This wall closes one end of a folding charcoal grill, props its side walls and carries one end of the coal grid. Datum: grill centre on the floor's upper face; x outward, z up.

- It swings on a 3 mm rim wire at x = 199, z = 117.7, straight to |y| = 81, and folds inward until level.
- The foot sits between a 2.4 mm high dimple ending at x = 155.4 and a lip whose inner face is at x = 157.7, 7 mm high.
- Side walls stand at |y| = 59.5 at the floor, 62.7 at z = 48.7 and 76.3 at z = 118.5.
- Grid: underside at z = 29.4; ears at |y| = 40 to 57 reach x = 160. Between them a flange stands at x = 154 and grows 1.3 mm outward when hot. Load: 5 N.
- The grate bears at x = 190, z = 120.1, with up to 25 N.
- It must admit air below the coals.
- 60,000 a year, at up to 500 °C.

Stamped 0.8 mm stainless 430 makes the panel, since food and coals both hang on it.

It leans out 14°, which brings its outer face against the top of the lip while the foot touches the dimple. The sloping edges keep about 0.2 mm from the side walls along the upper part, so they prop them. At the top a ledge with a 12.3 mm flat carries the grate and ends in a curl with 0.3 mm of play. The curl is closed round the rim at assembly.

Two tabs, 10 mm wide and 6 mm long, are struck inward and lie level under the grid's ears. At 2.5 N each they see 2.5 × 6 / 1.07 = 14 MPa. Their tips stop at x = 155.6, so 1.6 mm is left for the flange's 1.3 mm of growth.

The windows that the tabs leave, 12 x 9 mm, admit air together with six slots of 18 x 3 mm. A larger vent sits above them.

The model, in CadQuery:

```python
"""End panel, drawn flat: origin at mid-foot on the inner face, x up the panel, z outward.

MIDDLE_Z, RIM_Z and FLOOR_Z count from the ground, 56.8 mm below the floor's upper face.
"""

from math import cos, hypot, radians, sin
import cadquery as cq

THIN = 0.6  # side walls
THICK = 0.8  # charcoal grid; end panels, floor and keepers, which carry the load to the legs
BEND_R = 1.2
RELIEF = 1
TIP_R = 3  # sheet corners that a hand meets; the tabs here take half
WIRE = 3  # rim, hinge pins and edge rods
PLAY = 0.3  # of every wire in its seat
CURL_R = (WIRE + PLAY) / 2
CURL = 300
AXIS_Z = THIN + CURL_R  # from the inner face of a side wall to its pins
BOTTOM_Y = 62
MIDDLE_Y, MIDDLE_Z = 65, 105.5
RIM_X, RIM_Y, RIM_Z = 199, 88.5, 174.5
UPPER_LEAN = 11
END_LEAN, FOOT_X, FOOT_R = 14, 156, 2
END_GAP = 0.2  # to the side walls
WINDOW_W, WINDOW_H = 12, 9
TAB_AT, TAB_Y = 31, 40
TAB_W, TAB_L = WINDOW_W - 2 * RELIEF, 6  # struck inward from the windows to carry the charcoal grid
SLOT_AT, SLOT_L, SLOT_W = 27, 18, 3
SLOT_PAIR, SLOT_PITCH = 7, 19.5
SLOT_YS = [pair * SLOT_PITCH + side * SLOT_PAIR / 2 for pair in (-1, 0, 1) for side in (-1, 1)]
FLAME = [(42, -4, 0.5), (50, -12, 8), (60, -7.5, 0.4), (56, -5, 0.8), (63, -4, 8), (70, 2, 0.4), (61, 1.5, 4),
         (51, 12.5, 9), (41.5, 2, 0.5), (49, 5.5, 5), (56.5, -1, 0.6), (49, -6.5, 5)]  # upper vent: up, across, corner radius
FLOOR_Z = 56  # underside


def leaning(y, z, lean, depth):
    """Plane of a wall at the front, set back by depth: x runs up it, z out of the trough."""
    s, c = sin(radians(lean)), cos(radians(lean))
    return cq.Plane((0, -y + depth * c, z + depth * s), xDir=(0, -s, c), normal=(0, -c, -s))


def up_to_ledge(wall, t, lean, rim):
    """Height of a wall's flat part, and the width of its ledge out to the rim wire."""
    height = (RIM_Z + CURL_R - BEND_R - wall.toWorldCoords((0, 0, t + BEND_R)).z) / cos(radians(lean))
    return height, rim + wall.toWorldCoords((height, 0, t + BEND_R)).y


def mirrored(half):
    return half + [(x, -y, *rest) for x, y, *rest in reversed(half)]


UPPER_AT = leaning(MIDDLE_Y, MIDDLE_Z, UPPER_LEAN, AXIS_Z)
END_AT = leaning(FOOT_X, FLOOR_Z + THICK, END_LEAN, THICK)
UPPER_H, UPPER_LEDGE = up_to_ledge(UPPER_AT, THIN, UPPER_LEAN, RIM_Y)
END_H, END_LEDGE = up_to_ledge(END_AT, THICK, END_LEAN, RIM_X)
END_WAIST = (MIDDLE_Z - FLOOR_Z - THICK) / cos(radians(END_LEAN))
END_Y = -UPPER_AT.toWorldCoords((UPPER_H, 0, 0)).y - END_GAP
END_FACE = [(0, BOTTOM_Y - CURL_R - THICK - 2 * END_GAP, FOOT_R), (END_WAIST, MIDDLE_Y - AXIS_Z - END_GAP, 0), (END_H, END_Y, 0)]


def outline(corners):
    """A face through (x, y, corner radius)."""
    points = [(x, y) for x, y, _ in corners]
    face = cq.Sketch().polygon(points + points[:1])
    for x, y, radius in corners:
        if radius:
            face = face.vertices(cq.selectors.NearestToPointSelector((x, y, 0))).fillet(radius).reset()
    return face


def trace(section, side, run):
    """Draw one side of a bent sheet, given the middle and end of each step."""
    for step, middle, end in zip(run, side[1::2], side[2::2]):
        section = section.threePointArc(middle, end) if isinstance(step, tuple) else section.lineTo(*end)
    return section


def flange(t, root, way, run, length, tip=0):
    """Sheet that leaves a flat face at its root, and is bent along the run of lengths and (angle, inner radius)."""
    x, z, heading = root, t / 2, 0
    stations = [(x, z, heading)]
    for step in run:
        for _ in range(2):  # to the middle of the step, then to its end
            if isinstance(step, tuple):
                turn = radians(step[0]) / 2
                chord = 2 * (step[1] + t / 2) * sin(abs(turn) / 2)
            else:
                turn, chord = 0, step / 2
            x += chord * cos(heading + turn / 2)
            z += chord * sin(heading + turn / 2)
            heading += turn
            stations.append((x, z, heading))
    right = [(px + t / 2 * sin(h), pz - t / 2 * cos(h)) for px, pz, h in stations]
    left = [(px - t / 2 * sin(h), pz + t / 2 * cos(h)) for px, pz, h in stations]

    section = cq.Workplane("XZ", origin=(0, length / 2, 0)).moveTo(*right[0])
    section = trace(section, right, run).lineTo(*left[-1])
    strip = trace(section, left[::-1], run[::-1]).close().extrude(length)
    if tip:
        strip = strip.edges().filter(
            lambda e: abs(e.Length() - t) + hypot(e.Center().x - x, e.Center().z - z) < 0.01
        ).fillet(tip)
    return strip.rotate((0, 0, 0), (0, 0, 1), way)


vent = cq.Workplane("XY").placeSketch(outline(FLAME)).extrude(THICK)
slots = cq.Workplane("XY").pushPoints([(SLOT_AT, y) for y in SLOT_YS]).slot2D(SLOT_L, SLOT_W).extrude(THICK)
windows = (
    cq.Workplane("XY")
    .pushPoints([(TAB_AT - WINDOW_H / 2, y) for y in (-TAB_Y, TAB_Y)])
    .rect(WINDOW_H, WINDOW_W)
    .extrude(THICK)
)
ledge = flange(THICK, END_H, 0, [(90 - END_LEAN, BEND_R), END_LEDGE, (CURL, CURL_R)], 2 * END_Y)
tab = flange(THICK, -TAB_AT, 180, [(END_LEAN - 90, BEND_R), TAB_L], TAB_W, TIP_R / 2)

panel = (
    cq.Workplane("XY")
    .placeSketch(outline(mirrored(END_FACE)))
    .extrude(THICK)
    .cut(vent)
    .cut(slots)
    .cut(windows)
    .union(ledge)
    .union(tab.translate((0, -TAB_Y, 0)))
    .union(tab.translate((0, TAB_Y, 0)))
)

result = panel
```
